This part ties the foot of a small robot's column to its top plate on one side, and stiffens the pair of lift shafts between them. Foot and top plate are 380 mm apart, and each has two 5.5 mm screw holes, 43 mm apart and 6 mm outside the column's flank.

Take that flank as datum, with the part on its outer side. The moving carriage passes 8 mm inside it. A height pointer sweeps by in a plane 30 mm behind the part's middle, so a flat strip at least 11 mm wide is needed on the rear outer side for a glued scale. At worst the column tips with 36 N m in the direction of the 43 mm pitch. It stands beside a moulding press; 300 a year.

The shape is the same over its whole length, so I extrude it in 6063-T6, saw it to 380 mm and anodise it. One hollow section gives the outside, the scale's face and the screw ports without milling.

It is 56 mm wide and 23 mm deep, with 2.2 mm walls. Half the width is 28 mm, which leaves 2 mm to the pointer. Two ports of 4.2 mm run through the section at the given pitch and are only tapped M5, 15 mm deep, at each end. If this part took the whole 36 N m, each port's screw would carry 36 / 0.043 = 840 N, or 59 MPa in an M5.

The outside slopes from 15 mm deep at the flanks to the 23 mm crown. After the corner radii each slope keeps 11.3 mm of flat, just enough for the scale. The inner face is flat and stays out of the carriage's way.

The model, in FreeCAD:

```python
"""Upright."""

import FreeCAD as App
import Part
from FreeCAD import Vector
from math import atan2, pi, sin, tan

BOTH = (1, -1)
FRAME_HALF_L = 28
UPRIGHT_L = 380
UPRIGHT_DEPTH = 23
UPRIGHT_WALL = 2.2
UPRIGHT_FLANK, UPRIGHT_CROWN = 15, 12
UPRIGHT_PORT = (21.5, 6)


def outline(corners):
    """A face through corners (u, v, radius)."""
    points = [Vector(u, v, 0) for u, v, r in corners]
    arcs = []
    for i, (u, v, r) in enumerate(corners):
        corner = points[i]
        back = (points[i - 1] - corner).normalize()
        ahead = (points[(i + 1) % len(points)] - corner).normalize()
        half = back.getAngle(ahead) / 2
        middle = (back + ahead).normalize() * (r / sin(half) - r)
        arcs.append((corner + back * (r / tan(half)), corner + middle, corner + ahead * (r / tan(half))))
    edges = []
    for i, arc in enumerate(arcs):
        edges.append(Part.LineSegment(arcs[i - 1][2], arc[0]).toShape())
        edges.append(Part.Arc(*arc).toShape())
    return Part.Face(Part.Wire(edges))


def upright_skin(grow=0):
    """The outside of the uprights' section, grown all round."""
    slope = atan2(UPRIGHT_DEPTH - UPRIGHT_FLANK, FRAME_HALF_L - UPRIGHT_CROWN)
    side = [(FRAME_HALF_L + grow, -grow, max(1.5 + grow, 0.5)), (FRAME_HALF_L + grow, UPRIGHT_FLANK + grow * tan(pi / 4 - slope / 2), max(3 + grow, 0.5)),
            (UPRIGHT_CROWN + grow * tan(slope / 2), UPRIGHT_DEPTH + grow, 20 + grow)]
    return side + [(-x, y, r) for x, y, r in side[::-1]]


def upright_section():
    x, y = UPRIGHT_PORT
    inside = upright_skin(-UPRIGHT_WALL)
    side = [(x - 4.5, UPRIGHT_WALL, 1), (x - 4.5, y + 4.5, 4), (FRAME_HALF_L - UPRIGHT_WALL, y + 4.5, 1), *inside[1:3]]
    cavity = outline(side + [(-u, v, r) for u, v, r in side[::-1]])
    ports = [Part.Face(Part.Wire(Part.Circle(Vector(s * x, y, 0), Vector(0, 0, 1), 2.1).toShape())) for s in BOTH]
    return outline(upright_skin()).cut([cavity, *ports]).Faces[0]


def make_upright():
    x, y = UPRIGHT_PORT
    body = upright_section().extrude(Vector(0, 0, UPRIGHT_L))
    threads = [Part.makeCylinder(5 / 2, 15, Vector(s * x, y, z), Vector(0, 0, way))
               for z, way in ((0, 1), (UPRIGHT_L, -1)) for s in BOTH]
    return body.cut(threads)


result = make_upright()
Part.show(result)
```
